A thumb presses this to free a centrifuge rotor from its drive. It sits in the middle of the lid's knob.

Datum: z = 0 on the floor of the knob's bore.

- Bore: 24 mm across, opening into a dish at z = 12; the knob's rim is at z = 23.
- Travel: from 8 mm above the floor down to the floor, which stops it.
- The lid is laid upside down on the knob's rim, so nothing may stand above that rim.
- It must still be within a thumb's reach when fully pressed.
- A release pin below ends in an M4 × 0.7 stud, 8 mm long, and guides it. A spring 9 mm across pushes on its underside.
- Force: up to 50 N.
- Users must tell it from the knob at a glance, in gloves and after many autoclave runs.
- 500 a year.

The height follows from the two ends of travel. At rest the base is at z = 8, so 15 mm brings the top level with the rim at 23. Pressed, the top is at 15, still 3 mm above the dish's edge.

The diameter is 23.6 mm, which leaves 0.2 mm a side; the pin does the guiding, so the button needs no close fit. The upper edge is rounded by 2 mm for the thumb, and the lower one is chamfered.

The M4 thread is 9.5 mm deep for an 8 mm stud, so the pin's shoulder seats before the stud bottoms. The core hole goes a little further for the tap and leaves over 3 mm of metal under the thumb.

It is turned and tapped from 6061-T6 bar. Dark green anodising marks it out from the knob and can't peel as paint could.

CAD program (CadQuery, mm):

```python
"""Button; z = 0 on its underside. KNOB_H and BUTTON_FLOOR are heights above the knob's lower end."""

import cadquery as cq

CHAMFER = 0.5
TAP_ROOM = 3  # pitches of core hole under a thread
KNOB_H = 76
BUTTON_FLOOR = 53
BUTTON_D, BUTTON_EDGE, STROKE = 23.6, 2, 8
BUTTON_Z = BUTTON_FLOOR + STROKE
BUTTON_H = KNOB_H - BUTTON_Z
STUD_D = 4
STUD_PITCH = 0.7
BUTTON_TAP = 9.5


def tapped(d, pitch, length):
    """A blind thread and its core hole, from z = 0 upward."""
    core = cq.Workplane("XY").circle((d - pitch) / 2).extrude(length + TAP_ROOM * pitch)
    return cq.Workplane("XY").circle(d / 2).extrude(length).union(core)


button = (
    cq.Workplane("XY")
    .circle(BUTTON_D / 2)
    .extrude(BUTTON_H)
    .faces(">Z")
    .edges()
    .fillet(BUTTON_EDGE)
    .faces("<Z")
    .edges()
    .chamfer(CHAMFER)
    .cut(tapped(STUD_D, STUD_PITCH, BUTTON_TAP))
)

result = button
```
